A zoom camera looks out through a flat glass window in the front of its housing. This part holds the window there. Depths count backwards from the housing's front face.

- Housing: a bore of 46 mm, 1 mm deep, then 43.6 mm right through.
- Glass: 41.4 mm across and 1.5 mm thick. Keep at least 39 mm of it clear.
- Behind the glass a foam ring, 41 mm outside and 37 mm inside, presses it forwards from the lens barrel. The barrel is 42 mm across and begins at 3.9 mm.
- Nothing may stand out of the front face.
- A 100 N knock on the front must not push the window onto the lens.
- Rain and sun; stray reflections are unwelcome.
- 300 a year.

The seat, bore and outside all have to be round and concentric, so the bezel is turned, from 6061-T6, and anodised black against reflections.

Its flange is 45.95 mm across and 1 mm thick, flush with the housing. It rests on the step in the bore, so a 100 N knock on the frame goes into about 165 mm² of metal at 0.6 MPa and not into the bond. A knock on the glass itself pulls on the glass's own bond, at 100 / 121 = 0.8 MPa; a pointed blow could crack the glass, which needs a test. The body behind is 43.55 mm, which leaves a thin film for adhesive, and ends at 3.5 mm, 0.4 short of the lens barrel.

The glass enters from behind into a 41.6 mm seat and bears against the front lip, so the foam presses it onto its seat. The lip's opening is 39.5 mm, which leaves a ledge about 1 mm wide under the glass. A 0.6 mm chamfer breaks the front edge. The wall round the glass is just under 1 mm.

The part in CadQuery (millimetres):

```python
"""Zoom bezel."""

import cadquery as cq

PLAY = 0.05
EDGE = 0.3
BEZEL_D = 46
BEZEL_BODY = 43.6
BEZEL_CLEAR = 39.5
BEZEL_LIP = 1
BEZEL_L = 3.5
PANE_D = 41.4

flange, body, seat = (BEZEL_D - PLAY) / 2, (BEZEL_BODY - PLAY) / 2, PANE_D / 2 + 0.1

bezel = (
    cq.Workplane("XZ")
    .polyline([
        (BEZEL_CLEAR / 2, -0.6),
        (BEZEL_CLEAR / 2 + 0.6, 0),
        (flange - 0.2, 0),
        (flange, -0.2),
        (flange, -BEZEL_LIP),
        (body, -BEZEL_LIP),
        (body, -BEZEL_L + EDGE),
        (body - EDGE, -BEZEL_L),
        (seat, -BEZEL_L),
        (seat, -BEZEL_LIP),
        (BEZEL_CLEAR / 2, -BEZEL_LIP),
    ])
    .close()
    .revolve(360, (0, 0, 0), (0, 1, 0))
)

result = bezel
```
